Close the underside of the robot's torso; 50 a year, black, no structural load.

Datum: waist axis and the underside of the torso's metal floor; y back, z up.
- A column, 68 mm in diameter, passes down on the axis and turns with the torso.
- The floor has M3 threads at (±56, 8).
- The belly shells above end at z = 12 in front, rising to 23 at the sides and back. Their faceted outline is 170 wide and 144 deep there. Three screws a side come through them, near (85, 8, 32), (50, -67, 22) and (85, 44, 33).
- Two pairs of 6 mm leads drop at x = ±22, y = 58, spaced 15 mm. They need a firm shelf, 25 wide, for a screwed clamp. Plugs are 14 × 5.6.
- Four frame screws at x = ±42 and ±62, z = 3, are driven from behind after your part is on.
- The pelvis stays below z = -30.

The tray continues the belly's facets downward, so it is a shallow dish with the same outline, 2 mm thick. Its floor lies at z = -6, with a 7 mm bevel round the edge. The rim follows the belly shells at a gap of 0.4 mm.

A 69 mm hole clears the column by 0.5 mm. Two posts bridge the 6 mm up to the metal floor; each holds an M3 screw with its head sunk. Six tabs, 5 mm thick, stand up inside the rim for the belly's screws.

Behind the column are two slots, 25 × 7 mm, which let the plugs through. Beside each stands a 4 mm shelf, to which the lead clamp is screwed, so a pull on a lead ends here and not at a plug. Four 7 mm holes let a straight key reach the frame screws, and two more reach the clamps' screws.

Tabs, shelves and holes point in several directions. Sintered PA12 makes them all without a tool.

The part in FreeCAD (millimetres):

```python
"""Tray. z is measured from the ground under the robot: the brief's z = 0, the underside of the metal floor, is at 962 here."""

import math
import FreeCAD as App
import Part
from FreeCAD import Vector

LEFT, RIGHT = 1, -1
CLEARANCE = {2: 2.4, 2.5: 2.9, 3: 3.4, 4: 4.5, 5: 5.5, 6: 6.6, 8: 9}  # ISO 273, medium
WALL, SEAM = 2, 0.4  # printed shells, and the gap between two of them
PAD, TAB, TAB_WIDTH = 4, 5, 7  # a shell screw passes a pad of one shell into a tab of the next
LEAD_HEIGHT = 2.9
CLAMP_HALF = 12.5
CLAMP_SHELF = 4
COLUMN_D = 68
PORT_SLOT = (7, 16)
BELT = ((50, -96, 1098), (92, -34, 1117), (92, 56, 1144), (70, 76, 1150))
BELLY_FACETS = {
    "front": (BELT[0], (0, -96, 1098), (0, -72, 980)), "corner": (BELT[0], (32, -72, 980), (58, -64, 980)), "flank": (BELT[0], BELT[1], (85, -24, 985)),
    "side": (BELT[1], BELT[2], (85, 20, 985)), "blade": (BELT[2], BELT[3], (85, 58, 987)), "back": (BELT[3], (0, 76, 1150), (0, 72, 985))}
HEM = ((-110, 968), (-66, 974), (-24, 985), (110, 985))
TRAY_Z = 956
FLOOR_Z = 962
SHELF = 6
FRAME_Y = (-32, 48)
FLOOR_SCREWS = (-62, -42, 42, 62)
TRAY_SCREWS = [(-56, 8), (56, 8)]
KEY_HOLE = 7  # lets a straight key through one frame plate, or through the tray, to the screws behind it
Y, Z = Vector(0, 1, 0), Vector(0, 0, 1)


def boss(at, along, d, length):
    return Part.makeCylinder(d / 2, length, Vector(at), along)


def sided(v, side):
    """A point or direction of the left side, on the side asked for."""
    return Vector(side * v.x, v.y, v.z)


def pair(at, normal, root):
    """A shell screw on each side of the middle: its point on the skin, the skin's normal, and the way to its tab's root."""
    way = root - at - normal * normal.dot(root - at)
    return [(sided(at, side), sided(normal, side), sided(way, side)) for side in (LEFT, RIGHT)]


def facet(corners):
    """A point of the facet's plane, and its outward normal."""
    a, b, c = [Vector(corner) for corner in corners]
    normal = (b - a).cross(c - a).normalize()
    return a, normal * math.copysign(1, normal.dot(a - Vector(0, 0, 1200)))


def facet_screws(corners, at, way):
    origin, normal = facet(corners)
    at = Vector(at)
    at = at - normal * normal.dot(at - origin)
    return pair(at, normal, at + Vector(way))


def faceted(facets, bottom, top, wall=0):
    form = Part.makeBox(300, 300, top - bottom, Vector(-150, -150, bottom))
    outside = Part.makeBox(800, 800, 400, Vector(-400, -400, 0))
    for corners in facets.values():
        origin, normal = facet(corners)
        origin = origin - normal * wall
        for side in (LEFT, RIGHT) if abs(normal.x) > 1e-6 else (LEFT,):
            place = App.Placement(sided(origin, side), App.Rotation(Z, sided(normal, side)))
            form = form.cut(outside.transformed(place.toMatrix()))
    return form


SHELL_SCREWS = (
    facet_screws(BELLY_FACETS["side"], (85, 8, 994), (0, 0, -15))
    + facet_screws(BELLY_FACETS["corner"], (50, -67, 984), (0, 0, -16))
    + facet_screws(BELLY_FACETS["side"], (85, 44, 995), (0, 0, -15)))


def screw_tab(at, normal, way):
    """A tab with round ends, from under the screw to its root."""
    start = at - normal * (PAD + TAB)
    end = start + way
    along = Vector(way).normalize() * (TAB_WIDTH / 2)
    across = normal.cross(along)
    wire = Part.Wire([
        Part.LineSegment(start - across, end - across).toShape(),
        Part.Arc(end - across, end + along, end + across).toShape(),
        Part.LineSegment(end + across, start + across).toShape(),
        Part.Arc(start + across, start - along, start - across).toShape()])
    return Part.Face(wire).extrude(normal * TAB)


def hollow(shell, room):
    """Takes the room out of a shell, and leaves its screw tabs."""
    for at, normal, way in SHELL_SCREWS:
        room = room.cut(boss(at + way - normal * (PAD + TAB + 1), normal, TAB_WIDTH + 1, 4 * PAD))
    shell = shell.cut(room)
    for at, normal, way in SHELL_SCREWS:
        shell = shell.fuse(screw_tab(at, normal, way)).removeSplitter()
        shell = shell.cut(boss(at - normal * PAD, -normal, 1.7, TAB))
    return shell


def belly_form(wall=0):
    return faceted(BELLY_FACETS, TRAY_Z + wall, 1160 + wall, wall)


TRAY_PORT, TRAY_BEVEL = (22, 58), 7
TRAY_SHELVES = [Vector(side * TRAY_PORT[0], TRAY_PORT[1] - LEAD_HEIGHT, FLOOR_Z + SHELF / 2) for side in (LEFT, RIGHT)]  # the legs' leads are clamped here
FLOOR_EDGE = [(x, FLOOR_Z + SHELF / 2) for x in FLOOR_SCREWS]


def bevelled(wall):
    form = belly_form(wall)
    bottom = min(form.Faces, key=lambda f: f.CenterOfMass.z)
    return form.makeChamfer(TRAY_BEVEL - wall / 2, bottom.Edges)


hem = [Vector(-100, y, z - SEAM) for y, z in HEM] + [Vector(-100, HEM[-1][0], 940), Vector(-100, HEM[0][0], 940)]
below_hem = Part.Face(Part.makePolygon(hem + hem[:1])).extrude(Vector(200, 0, 0))

part = bevelled(0).common(below_hem)
part = hollow(part, bevelled(WALL))
part = part.cut(boss((0, 0, TRAY_Z), Z, COLUMN_D + 1, WALL))

for (x, y), side in zip(TRAY_SCREWS, (RIGHT, LEFT)):
    part = part.fuse(boss((x, y, TRAY_Z), Z, 11, FLOOR_Z - TRAY_Z)).removeSplitter()
    part = part.cut(boss((x, y, TRAY_Z), Z, CLEARANCE[3], FLOOR_Z - TRAY_Z))
    part = part.cut(boss((x, y, TRAY_Z), Z, 6.4, FLOOR_Z - TRAY_Z - 3))
    left, shelf = side * TRAY_PORT[0] - CLAMP_HALF, TRAY_PORT[1] - LEAD_HEIGHT
    clamp = Part.makeBox(2 * CLAMP_HALF, CLAMP_SHELF, FLOOR_Z + 10 - (TRAY_Z + 1), Vector(left, shelf - CLAMP_SHELF, TRAY_Z + 1))
    part = part.fuse(clamp).removeSplitter()
    slot = Part.makeBox(2 * CLAMP_HALF, PORT_SLOT[0], 3, Vector(left, shelf, TRAY_Z))
    slot = slot.makeFillet(2, [e for e in slot.Edges if abs(e.Length - 3) < 1e-6])
    part = part.cut(slot)

for shelf in TRAY_SHELVES:
    part = part.cut(boss(shelf, -Y, 1.7, CLAMP_SHELF))
    part = part.cut(boss(shelf, Y, KEY_HOLE, 30))
for x, z in FLOOR_EDGE:
    part = part.cut(boss((x, FRAME_Y[1], z), Y, KEY_HOLE, 30))

result = part.removeSplitter()
Part.show(result)
```
